- Holds a forklift's load without leaking, and lets it down when a small solenoid lifts a needle. Two in each valve, 6,000 a year.
- Datum: the mouth of its bore, z outward. Bore 15 mm; a sharp seat edge of 11 mm diameter at z = −24.
- Load oil, up to 200 bar, surrounds the part between z = −22 and −14. When open, it leaves through the seat.
- A cover at z = 0 closes the chamber behind the part and limits its lift to 2 mm.
- The needle comes in on the axis: 6 mm thick with a 60 degree point, its tip at z = −21 when shut. It lifts 2.3 mm.
- The solenoid pulls at least 13 N, of which the needle's spring takes 2.5 N.
- Without current the load's own pressure must keep the part shut.

Metal must seal on metal here, so the poppet is turned from 42CrMo4, hardened and ground. A 45 degree cone closes on the 11 mm edge. A guide 14.97 mm thick and 12 mm long keeps it straight.

A 0.5 mm orifice in the side lets load pressure into the chamber behind. At 200 bar that shuts the poppet with 95 mm² × 20 MPa = 1.9 kN.

The needle closes a pilot hole through the tip. The solenoid has 10.5 N to spare, which at 200 bar allows a hole of 0.8 mm at most; I take 0.7. It has twice the area of the orifice, so once it opens, the chamber falls to about a fifth of the load's pressure. That pushes back on 177 mm², while full pressure lifts on the 82 mm² ring outside the seat, and the poppet opens.

The needle runs in a 6.5 mm pocket, and a 90 degree funnel leads its point to the hole.

The part in FreeCAD (millimetres):

```python
"""Lock poppet."""

import FreeCAD as App
import Part
from FreeCAD import Vector

POPPET_BORE, POPPET_SEAT, POPPET_DEPTH, POCKET, VENT_Z = 15, 11, 24, 19, -17  # depths from the bore's mouth
POPPET_NECK = 12
LOCK_LIFT = 2
LOCK_ORIFICE = 0.5
PILOT_HOLE = 0.7
STEM_D = 6
FUNNEL_D = 4


def turned(outline):
    """A solid of revolution about Z."""
    points = [Vector(r, 0, z) for r, z in outline]
    profile = Part.Face(Part.makePolygon(points + points[:1]))
    return Part.makeSolid(profile.revolve(Vector(0, 0, 0), Vector(0, 0, 1), 360))


def poppet_outline(lift):
    seat, neck, guide = POPPET_SEAT / 2, POPPET_NECK / 2, POPPET_BORE / 2 - 0.015
    return [(seat - 0.6, -POPPET_DEPTH - 0.6), (neck, neck - seat - POPPET_DEPTH), (neck, -15.5), (guide, -14), (guide, -lift)]


outline = poppet_outline(LOCK_LIFT)

# Stem pocket, 90 degree funnel and pilot hole, from the top down
stem, funnel, pilot = (STEM_D + 0.5) / 2, FUNNEL_D / 2, PILOT_HOLE / 2
pocket = [
    (stem, -LOCK_LIFT),
    (stem, -POCKET),
    (funnel, -POCKET),
    (pilot, -POCKET - (funnel - pilot)),
    (pilot, outline[0][1]),
]

piece = turned(outline + pocket)

# Vent through the +Y wall of the neck into the pocket
vent_end = POPPET_NECK / 2 - 3
vent = Part.makeCylinder(LOCK_ORIFICE / 2, 4, Vector(0, vent_end, VENT_Z), Vector(0, 1, 0))

result = piece.cut(vent)
Part.show(result)
```
